A bought toggle clamp holds a clean-out door shut and needs a firm seat. Its base is 46 x 42 mm, with four holes for M6 screws in a rectangle of 32 x 24 mm, centred on the base. The seat rests on the edges of two parallel ribs, each 3 mm thick and 60 mm wide, with their outer faces 54 mm apart. The clamp's arm presses on the door with 200 N, 134 mm from the base's far edge, which tries to lift the near pair of screws. The place gets wet at every wash, and one key from outside must be enough to change the clamp. 100 a year.

Since one key from outside must do, the seat itself has to hold the threads. I choose 6 mm 304 plate, which gives an M6 screw a full diameter of thread.

The base tips about its far edge, 33 mm from the near screws. If these took everything, they would see 200 x 134 / 33 = 810 N, about 0.4 kN each, which is little for M6.

The plate is 72 x 54 mm. Its length matches the ribs' outer faces. Its width stands 6 mm past the ribs on either side, which leaves a ledge for the weld, and 13 mm past the clamp's base. The outline is laser-cut with 6 mm corners; the four holes are drilled and tapped at 32 x 24 mm about the centre.

The model, in CadQuery:

```python
"""Clamp plate."""

import cadquery as cq

PLATE = 6
CORNER = 6
CLAMP_Y = 105
CLAMP_HOLES = [(x, y) for x in (-16, 16) for y in (-4, 20)]
PAD_W = 72
PAD_L = 54
PAD_Y = CLAMP_Y + 8


def plate(w, h, t, *holes):
    """holes: (diameter, places)."""
    part = (
        cq.Workplane("XY")
        .box(w, h, t, centered=(True, True, False))
        .edges("|Z")
        .fillet(CORNER)
    )
    for d, places in holes:
        part = part.cut(cq.Workplane("XY").pushPoints(places).circle(d / 2).extrude(t))
    return part


result = plate(PAD_W, PAD_L, PLATE, (6, [(x, y + CLAMP_Y - PAD_Y) for x, y in CLAMP_HOLES]))
```
